An instrument's table is levelled by three M8 screws that press down on an aluminium plate. Each screw needs a seat that it can turn on under load without digging in.

- The screw has a flat end 6.5 mm across and stands square to the plate, over the middle of the seat.
- The plate is 13 mm thick. It offers a blind hole of 10 mm diameter, which may be up to 8 mm deep, with a 3 mm vent through its floor.
- The seat's top must finish level with the plate.
- It must stay in place when the screw is lifted or the plate is turned over.
- The three seats share about 12 kg, an estimate. A pull screw beside each one adds its clamping force.
- Dry, clean room at 18 to 28 °C; no oiling.
- 90 a year.

A screw turning on bare aluminium would cut a ring into it, and the table's level would then shift as the screw sank. A hard disc between them prevents that.

The disc is stainless 420, which can be hardened and needs no plating or oil in a dry, clean room. It is turned from bar with stock left on the rim, hardened, then ground to size, because hardening can distort a finished diameter.

At 10.03 mm it is 0.03 mm larger than its hole. The press fit holds it without screws or adhesive when the plate is turned over. A 0.5 mm chamfer on the lower edge starts it straight.

It is 5 mm thick, which leaves 8 mm of plate below. The screw's end presses on 33 mm². The disc passes that force to about 57 mm² of aluminium, counted inside the chamfer and outside the vent, so the softer metal sees little more than half the pressure.

CAD program (CadQuery, mm):

```python
"""Thrust pad."""

import cadquery as cq

PRESS = 0.03
LEAD_IN = 0.5

THRUST_PAD_D = 10
THRUST_PAD_T = 5

pad = (
    cq.Workplane("XY")
    .circle((THRUST_PAD_D + PRESS) / 2)
    .extrude(-THRUST_PAD_T)
    .faces("<Z")
    .edges()
    .chamfer(LEAD_IN)
)

result = pad
```
